This is the frame of a syringe pump, sixty a year, and it ties together motor, guide, syringe and electronics against 200 N between plunger and lead screw. From the centre of the motor's top face: the NEMA 17 motor (M3 on 31 mm, pilot 22 mm, 8 mm lead screw) stands on a shelf 47 mm below, whose front wall has its rear face 44 mm forward and its top 15 mm down; a 12 x 8 mm rail, drilled every 25 mm from 10 mm above its foot, has its front face 36 mm forward and its foot 40 mm down; its 13 mm high block stops with its lower end 40.6 mm up and has screws at x = ±10. A sleeve 36 mm across, with a 42 x 6 mm flange, hangs 63 mm forward with its top 36 mm up, under a plate with M3 screws on 46 x 36 mm. A circuit board stands 34 mm behind, with M3 holes at x = ±28.5, 7 mm up, and a sensor board lies on top, with 2 mm screws at x = 24.5, 11 and 4 mm forward.

With 200 N acting 63 mm from the screw, the body has to pass 12.6 N m into the rail. I make it a block 60 mm wide and 36 high, printed in resin: the many pockets cost nothing extra, and sixty a year can't pay for a mould. It is printed upside down, so the motor's face takes no supports.

The rail lies in a slot that runs down into a leg 20 mm wide and 46 long, which gives it three screws and ends 1 mm above the shelf. If the whole couple acted over one 25 mm pitch, the rail would press at one screw and pull at the next with 12.6 N m / 25 mm = 504 N. Pockets for 10 mm square plate nuts spread that to about 5.5 MPa on the resin. The top screw is reached by a 6.5 mm hole from the rear, across the lead screw's bore, so the rail goes in first.

Two rests, up to 40.4 mm, stop the guide block 0.2 mm below home. Captive-nut pockets hold the top plate and circuit board, and two ribs back the board.

The model, in CadQuery:

```python
"""Pump body."""

import math
import cadquery as cq

NUT = {3: (5.5, 2.4), 4: (7, 3.2), 5: (8, 4.7), 10: (16, 5)}
CLEAR = {3: 3.4, 4: 4.5, 5: 5.5, 6: 6.6}
LOCK_NUT_H = {3: 4, 4: 5}  # ISO 10511
PRINT_PLAY = 0.3  # across a printed pocket
NUT_GRIP = 0.1  # nuts are pressed into pockets so much narrower than their flats
LEAD_IN = 0.5
N17_L = 47
N17_HOLES = 31
N17_PILOT = 22
SYRINGE_Y = -63
BODY_W, BODY_H, BODY_FRONT, BODY_BACK, BODY_R = 60, 36, -88, 31, 6
BODY_STEP_Y, BODY_STEP_Z, BODY_SLOPE_Y = -50, 7, 22
BODY_BORE, MOTOR_SEAT = 24, 31
LEG_W, LEG_L, LEG_FRONT, LEG_BACK, LEG_ROOT_R = 20, N17_L - 1, -42.5, -27.5, 3  # the pump stands on its motor; the leg only backs the rail's tail, and ends clear of the shelf
EAR_W, EAR_D, EAR_H = 68, 8, 11
RAIL_W = 12
RAIL_PITCH = 25
RAIL_END = 10
RAIL_Y = -36
RAIL_FOOT = -40
PLATE_NUT, PLATE_NUT_T = 10, 2.5  # at 200 N, with the couple taken over one pitch, the rail's top screw pulls with 504 N: 5.5 MPa on the resin
SLIDER_L = 45.4
SLIDER_H = 13
SLIDER_GAP = 3
SLIDER_HOLES = 20
CARRIAGE_TOP = 88
LEDGE, REST_W, REST_GAP = 2, 5, 0.2  # between the carriage's ledges and the body's rests, the block lies in line with its screws
SLIDER_Z = CARRIAGE_TOP - LEDGE - SLIDER_L / 2
SLEEVE_D = 36
SLEEVE_FLANGE = 42
SLEEVE_FLANGE_T = 6
PLATE_HOLES = (46, 36)
TOP_NUT_Z = BODY_STEP_Z + LOCK_NUT_H[3]
PUMP_HALL_L = 28
HALL_X, HALL_Y, HALL_HOLES = 24.5, -22, (11, 18)
HALL_PILOT, HALL_PILOT_DEPTH = 1.7, 8  # for 2 mm thread-forming screws
HALL_PINS = 3  # the header's distance from the sensor board's rear end
PUMP_BOARD_Y = 34
BUTTRESS_X, BUTTRESS_W, BUTTRESS_H = 14, 6, 5
BOARD_Z = 3
BOARD_HOLE_X = 28.5
BOARD_HOLE_Y = 4
BOSS_D, BOSS_H, BOARD_NUT_WALL = 7, 3, 5


def slab(x, y, z):
    """A block between two values on each axis."""
    return (
        cq.Workplane("XY")
        .box(x[1] - x[0], y[1] - y[0], z[1] - z[0], centered=False)
        .translate((x[0], y[0], z[0]))
    )


def both(size):
    return (-size / 2, size / 2)


def rod(d, z0, z1):
    return cq.Workplane("XY", origin=(0, 0, z0)).circle(d / 2).extrude(z1 - z0)


def turned(*points):
    """A solid of revolution about z from (r, z) corners."""
    return cq.Workplane("XZ").polyline(points).close().revolve(360, (0, 0), (0, 1))


BOARD_SCREW_Z = BOARD_Z + BOARD_HOLE_Y


def nut_pocket(flats, seat, mouth):
    """Room for a hexagon nut that is pressed in upwards, from the mouth to its seat."""
    across = flats - NUT_GRIP
    return (
        cq.Workplane("XY", origin=(0, 0, mouth))
        .polygon(6, across / math.cos(math.radians(30)))
        .extrude(seat - mouth)
        .union(turned((0, mouth), (across / 2 + LEAD_IN, mouth), (across / 2, mouth + LEAD_IN), (0, mouth + LEAD_IN)))
    )


RAIL_SCREW_Z = [RAIL_FOOT + RAIL_END + k * RAIL_PITCH for k in range(3)]
PLATE_SCREWS = [(x, SYRINGE_Y + y) for x in both(PLATE_HOLES[0]) for y in both(PLATE_HOLES[1])]

body = (
    cq.Workplane("YZ")
    .polyline([
        (BODY_FRONT, BODY_STEP_Z),
        (BODY_STEP_Y, BODY_STEP_Z),
        (BODY_STEP_Y, 0),
        (BODY_BACK, 0),
        (BODY_BACK, EAR_H),
        (BODY_SLOPE_Y, BODY_H),
        (BODY_FRONT, BODY_H),
    ])
    .close()
    .extrude(BODY_W / 2, both=True)
    .edges("|Z and <Y")
    .fillet(BODY_R)
)
body = (
    body.union(slab(both(LEG_W), (LEG_FRONT, LEG_BACK), (-LEG_L, 0)))
    .edges("|Y")
    .edges(cq.selectors.BoxSelector((-LEG_W, LEG_FRONT, -1), (LEG_W, LEG_BACK, 1)))
    .fillet(LEG_ROOT_R)
)

# two ribs back the control board where the driver board is pushed on
for x in both(2 * BUTTRESS_X):
    body = body.union(slab((x - BUTTRESS_W / 2, x + BUTTRESS_W / 2), (BODY_SLOPE_Y, PUMP_BOARD_Y), (BODY_H - BUTTRESS_H, BODY_H)))

# the block's rests are the stop under home, and keep the piston off the syringe's floor
for x in both(SLIDER_HOLES):
    body = body.union(slab((x - REST_W / 2, x + REST_W / 2), (RAIL_Y + SLIDER_GAP, RAIL_Y + SLIDER_H), (BODY_H, SLIDER_Z - SLIDER_L / 2 - REST_GAP)))

# ears that carry the control board, with slots for nuts pressed in from the sides
body = body.union(slab(both(EAR_W), (PUMP_BOARD_Y - BOSS_H - EAR_D, PUMP_BOARD_Y - BOSS_H), (0, EAR_H)))
half = (NUT[3][0] - NUT_GRIP) / 2
end, mouth = -3.3, EAR_W / 2 - BOARD_HOLE_X
throat = mouth - LEAD_IN
for side in (-1, 1):
    face = cq.Plane(origin=(side * BOARD_HOLE_X, PUMP_BOARD_Y, BOARD_SCREW_Z), xDir=(side, 0, 0), normal=(0, 1, 0))
    boss = cq.Workplane(face).circle(BOSS_D / 2).extrude(-BOSS_H)
    screw = cq.Workplane(face).circle(CLEAR[3] / 2).extrude(-9.5)
    nut_slot = (
        cq.Workplane(face)
        .workplane(offset=-BOARD_NUT_WALL)
        .polyline([(end, -half), (throat, -half), (mouth, -half - LEAD_IN), (mouth, half + LEAD_IN), (throat, half), (end, half)])
        .close()
        .extrude(-(NUT[3][1] + 0.2))
    )
    body = body.union(boss).cut(screw).cut(nut_slot)

# NEMA 17 pilot and screws; the nut's flange stops just above the bore
pilot_r = (N17_PILOT + PRINT_PLAY) / 2
body = body.cut(turned(
    (0, 0),
    (pilot_r + LEAD_IN, 0),
    (pilot_r, LEAD_IN),
    (pilot_r, 3),
    (BODY_BORE / 2, 3),
    (BODY_BORE / 2, BODY_H),
    (0, BODY_H),
))
body = (
    body.copyWorkplane(cq.Workplane("XY", origin=(0, 0, BODY_H)))
    .rarray(N17_HOLES, N17_HOLES, 2, 2)
    .cboreHole(CLEAR[3], 6, BODY_H - MOTOR_SEAT)
)

# seat of the sleeve, and the top plate's captive nuts
sleeve_r = (SLEEVE_D + PRINT_PLAY) / 2
flange_r = (SLEEVE_FLANGE + PRINT_PLAY) / 2
sleeve_seat = turned(
    (0, 0),
    (sleeve_r, 0),
    (sleeve_r, BODY_H - SLEEVE_FLANGE_T),
    (flange_r, BODY_H - SLEEVE_FLANGE_T),
    (flange_r, BODY_H - LEAD_IN),
    (flange_r + LEAD_IN, BODY_H),
    (0, BODY_H),
)
body = body.cut(sleeve_seat.translate((0, SYRINGE_Y, 0)))
for x, y in PLATE_SCREWS:
    for room in (rod(CLEAR[3], 0, BODY_H), nut_pocket(NUT[3][0], TOP_NUT_Z, BODY_STEP_Z), rod(8, 0, BODY_STEP_Z)):
        body = body.cut(room.translate((x, y, 0)))

# slot for the MGN12 rail, its captive nuts, and a way in for the uppermost screw
body = body.cut(slab(both(RAIL_W + PRINT_PLAY), (RAIL_Y, LEG_BACK), (RAIL_FOOT, BODY_H)))
pocket = PLATE_NUT - NUT_GRIP
for z in RAIL_SCREW_Z:
    at = (0, LEG_FRONT, z)
    body = (
        body.cut(cq.Workplane("ZX", origin=at).circle(CLEAR[3] / 2).extrude(RAIL_Y - LEG_FRONT))
        .cut(cq.Workplane("ZX", origin=at).rect(pocket, pocket).extrude(PLATE_NUT_T))
        .cut(cq.Workplane("ZX", origin=at).rect(pocket + 2 * LEAD_IN, pocket + 2 * LEAD_IN).extrude(LEAD_IN, taper=45))
        .cut(cq.Workplane("ZX", origin=at).rect(PLATE_NUT + 2, PLATE_NUT + 2).extrude(-8))
    )
body = body.cut(cq.Workplane("ZX", origin=(0, LEG_BACK, RAIL_SCREW_Z[-1])).circle(6.5 / 2).extrude(BODY_BACK - LEG_BACK))

# Hall board: two pilot holes, and room for its header's pins
body = (
    body.copyWorkplane(cq.Workplane("XY", origin=(0, 0, BODY_H)))
    .pushPoints([(HALL_X, HALL_Y + y) for y in HALL_HOLES])
    .hole(HALL_PILOT, HALL_PILOT_DEPTH)
)
body = body.cut(slab(both(8), both(3), (BODY_H - 3, BODY_H)).translate((HALL_X, HALL_Y + PUMP_HALL_L - HALL_PINS, 0)))

result = body
```
